- Forms the seat, hinge and catch for the lid of a drone's water tank.
- Datum: centre of the tank's neck, z = 0 at this part's underside.
- Neck: 290 × 144 mm, corners 40, top at z = -2. Its upper edge is rounded 6 mm, which leaves a flat of 278 × 132. Its mouth is 244 × 98. M4 holes at (0, ±57), (±85, ±57), (±130, 0). A 3 mm foam gasket outside these holes is to be squeezed to 2 mm.
- Strainer: 239 × 93 basket with a 248 × 102 rim, resting on top.
- Lid: foam seal 292 × 146 outside, 10 wide, lands at z = 4 with about 39 N. It turns on 3 mm pins at y = 87, z = 2, in slots 12.8 wide at x = ±70, and must stop at 112°.
- Lid's catch: 30 wide, hooks upward at z = -8; its barb reaches in to y = -81.4.
- Water, detergent, sun. 120 a year.

Hinge lugs, catch lip and sealing face must keep their places to each other, so I make them one piece. At 120 a year a mould with undercuts wouldn't pay; sintered PA12 needs no tool and stands water.

The frame is a 4 mm ring, 296 × 150 mm outside. Its opening is 240 × 94, so the basket drops through and the rim rests on the edge. Under each of the eight screws a boss 2 mm high stands on the neck. The bosses set the gasket's squeeze however hard the screws are pulled. All the screws lie inside both seals, so none needs a seal of its own.

Two lugs, 12 mm wide, leave 0.4 mm a side in the lid's slots. Their sloping tops stop the lid at 112°. At the front a lip 24 mm wide ends at z = -8 and reaches out to y = -83, so the barb hooks 1.6 mm under it. Its face slopes out toward that edge and pushes the catch outward as the lid shuts.

The model, in CadQuery:

```python
"""Filler frame. The lid's seat, hinge lugs and catch lip. It is bolted on the tank's neck, on bosses that set the gasket's squeeze."""

import math
import cadquery as cq

SIDES = (-1, 1)
CLEAR = {3: 3.4, 4: 4.5, 5: 5.5, 6: 6.6, 8: 9}  # ISO 273 clearance holes
NECK = (145, 72, 40)
MOUTH = (122, 49, 20)
FILLER_SCREWS = [*[(x, side * 57) for x in (-85, 0, 85) for side in SIDES], (-130, 0), (130, 0)]
FILLER_T = 4
GASKET_FITTED = 2
LID = (155, 82, 46)
LID_HINGE, LID_LUG_X, LID_OPEN = (87, 2), 70, 112
CATCH_LIP = -8


def oblong(size, height, grow=0):
    a, b, radius = (v + grow for v in size)
    return cq.Workplane("XY").rect(2 * a, 2 * b).extrude(height).edges("|Z").fillet(radius)


(y, z), past = LID_HINGE, math.radians(LID_OPEN - 90)
knee = 5 * math.tan(past / 2)

frame = oblong(NECK, FILLER_T, 3).cut(oblong(MOUTH, FILLER_T, -2))
bosses = cq.Workplane("XY").pushPoints(FILLER_SCREWS).circle(9 / 2).extrude(-GASKET_FITTED)
frame = frame.union(bosses)

for side in SIDES:
    lug = (
        cq.Workplane("YZ", origin=(side * LID_LUG_X, 0, 0))
        .polyline([
            (NECK[1] + 1, z - 5),
            (y + 12, z - 5),
            (y + 12, z + 5 - (12 - knee) * math.tan(past)),
            (y + knee, z + 5),
            (NECK[1] + 1, z + 5),
        ])
        .close()
        .extrude(6, both=True)
    )
    frame = frame.union(lug)

catch = (
    cq.Workplane("YZ")
    .polyline([
        (-NECK[1] - 1, CATCH_LIP),
        (-LID[1] - 1, CATCH_LIP),
        (-LID[1] - 1, CATCH_LIP + 0.8),
        (1 - LID[1], CATCH_LIP + 6),
        (1 - LID[1], FILLER_T),
        (-NECK[1] - 1, FILLER_T),
    ])
    .close()
    .extrude(12, both=True)
)
frame = frame.union(catch)

hinge_hole = cq.Workplane("YZ").center(y, z).circle(3.1 / 2).extrude(100, both=True)
screw_holes = (
    cq.Workplane("XY", origin=(0, 0, -GASKET_FITTED))
    .pushPoints(FILLER_SCREWS)
    .circle(CLEAR[4] / 2)
    .extrude(GASKET_FITTED + FILLER_T)
)
result = frame.cut(hinge_hole).cut(screw_holes)
```
